Each suspension arm of a tracked robot swings on a fixed pin that crosses a hollow steel beam, 40 mm wide with 3 mm walls, and this part holds the pin in the beam. The pin's seat is 16.03 mm across and 40 mm long, and must sit tight; on both sides of the beam the arm's bushes have flat thrust faces 26 mm across, which stand 41.4 mm apart and need something to run against. Up to 3.0 kN act across the pin, four arms on one beam must stay parallel, and the product takes eight of these parts, or 1,200 a year.

Two 3 mm walls alone would give the pin a poor seat: 3.0 kN on 2 × 3 × 16 mm is 31 MPa, with little length to grip a press fit. A tube right through the beam brings this down to about 5 MPa over the 40 mm seat.

It is 41 mm long, so it stands 0.5 mm proud on each side. The arms then run on its ends and not on the beam's coated walls, with 0.2 mm of play a side. Their thrust faces reach about 0.5 mm past the sleeve all round and pass only 0.7 mm from the beam's wall, so a weld bead left as laid would foul them. It is therefore milled level with the sleeve's ends, 30 mm across, before the beam is coated. On a plain edge this would leave a bead only 0.5 mm high. The sleeve's outer edges therefore have bevels of 2 mm, which the weld fills, and 1.5 mm of its depth lies safe within the beam's 3 mm wall. Plugs with 30 mm heads keep the coating off the ends and out of the bore.

The sleeve is turned from S235, which welds to the beam without trouble. The beam's walls have holes of 25 mm for it. Its outside is 24.9 mm, which leaves a wall of about 4.5 mm. Welding pulls a bore out of shape and out of line, so it is turned to 15 mm and finished on the welded beam. A reamer alone would follow the crooked hole. All four are therefore first bored to 15.8 mm in one clamping, which makes their axes parallel, and then reamed to 16 H7.

The model, in build123d:

```python
"""Pivot sleeve, its bore drawn as reamed on the welded beam."""

from build123d import *

EDGE = 0.5  # lead-in chamfer
PIVOT_SLEEVE = (25, 16, 41)
ON_FLOOR = (Align.CENTER, Align.CENTER, Align.MIN)


def ring(outside, bore, length, edge=EDGE):
    with BuildPart() as part:
        Cylinder(outside / 2, length, align=ON_FLOOR)
        Hole(bore / 2)
        if edge:
            chamfer(part.edges().filter_by(GeomType.CIRCLE), edge)
    return part.part


SLEEVE_FIT = 0.1  # a sleeve's play in the beam before it is welded
WELD_BEVEL = 2  # on the outer edges; the weld fills it and is milled level with the ends

with BuildPart() as sleeve:
    add(ring(PIVOT_SLEEVE[0] - SLEEVE_FIT, *PIVOT_SLEEVE[1:], 0))
    chamfer(sleeve.edges().filter_by(GeomType.CIRCLE).sort_by(SortBy.RADIUS)[:2], EDGE)
    chamfer(sleeve.edges().filter_by(GeomType.CIRCLE).sort_by(SortBy.RADIUS)[-2:], WELD_BEVEL)

result = sleeve.part
```
